- Job: pull a sliding yoke with a servo crank, in the grabber of a 150 g robot.
- The two pins are parallel M2 cap screws with 3.8 mm heads, 26.6 mm apart.
- Sideways sizes are from the middle of the yoke's fork, whose gap is 4.0 mm wide.
- At the rear the crank's face is 2.0 mm to the right. The rear pin is 10 mm long, enters from the left, and may not reach further right than 7.6 mm.
- Both ends must turn freely without rattling.
- The pull is about 8 N as a lift starts, and up to 30 N when the servo stalls.
- The fork leaves room for an eye of about 3.5 mm radius.

The number needed is one a year.

The rear pin settles the width. If its end may reach 7.6 mm to the right, the underside of its head is 2.4 mm to the left. With the link's right face at 1.8 mm, 0.2 clear of the crank, and 0.2 mm of play under the head, 4.0 mm of plastic fits between. The rear eye is 4.8 mm wide and the head is sunk 0.8 mm into it.

At the front the bar is 3.6 mm wide and runs in the fork with 0.2 mm on each side. It flares between the two on the left only, so the right side stays flat for the printer's bed.

The front eye has 2.9 mm radius and a 2.3 mm hole. Its net section, 3.5 × 3.6 mm, sees 30 / 12.6 = 2.4 MPa. Solid PLA is ample, with the layers lying along the pull. Both holes are drilled to size so that the pins turn freely.

CAD program (build123d, mm):

```python
"""Link. Built on its flat right side, from the front pin."""

from math import acos, atan2, cos, dist, hypot, sin
from build123d import *

PLAY = 0.2
LEAD_IN = 0.3
M2_RUN = 2.3
M2_CAP_D = 3.8
PIVOT_Y = -17
ARM_Z = 40
PIN_Y = -2.2
YOKE_Y, YOKE_Z = PIVOT_Y + PIN_Y, ARM_Z + PLAY / 2
KNUCKLE_Y = 10.2
KNUCKLE_Z = 2.3
KEEL_PLAY = 0.15
SERVO_Y, SERVO_Z = 29.5, 17.7
LINK_W, LINK_R = 3.6, 2.9  # between the yoke's knuckles
LINK_END_W, LINK_END_R, LINK_FLARE = 4.8, 3, (8, 25)  # it widens to its rear eye, between these distances from the front pin
LINK_SINK = 0.8  # of the rear pin's head
CRANK_PIN = (-12, 22)
FRONT_PIN = (YOKE_Y + KNUCKLE_Y, YOKE_Z + KNUCKLE_Z)
REAR_PIN = (SERVO_Y + CRANK_PIN[0], SERVO_Z + CRANK_PIN[1])
LINK_L = dist(FRONT_PIN, REAR_PIN)


def lever(eyes):
    """The outline round circles (x, y, radius), which are listed anticlockwise."""
    with BuildSketch() as sketch:
        rim = []
        for (x0, y0, r0), (x1, y1, r1) in zip(eyes, eyes[1:] + eyes[:1]):
            out = atan2(y1 - y0, x1 - x0) - acos((r0 - r1) / hypot(x1 - x0, y1 - y0))
            rim += [(x0 + r0 * cos(out), y0 + r0 * sin(out)), (x1 + r1 * cos(out), y1 + r1 * sin(out))]
        Polygon(*rim, align=None)
        for x, y, radius in eyes:
            with Locations((x, y)):
                Circle(radius)
    return sketch.sketch


with BuildPart() as link:
    extrude(lever([(0, 0, LINK_R), (LINK_L, 0, LINK_END_R)]), LINK_END_W, dir=(0, 0, 1))
    # The left side flares from the front eye to the rear one
    with BuildSketch(Plane.XZ):
        Polygon((-LINK_L, LINK_W), (LINK_FLARE[0], LINK_W), (LINK_FLARE[1], LINK_END_W), (-LINK_L, LINK_END_W), align=None)
    extrude(amount=2 * LINK_END_R, both=True, mode=Mode.SUBTRACT)
    chamfer(link.faces().sort_by(Axis.Z)[0].edges(), LEAD_IN)
    with Locations((0, 0, LINK_W)):
        Hole(M2_RUN / 2)
    with Locations((LINK_L, 0, LINK_END_W)):
        CounterBoreHole(M2_RUN / 2, M2_CAP_D / 2 + KEEL_PLAY, LINK_SINK)

result = link.part
```
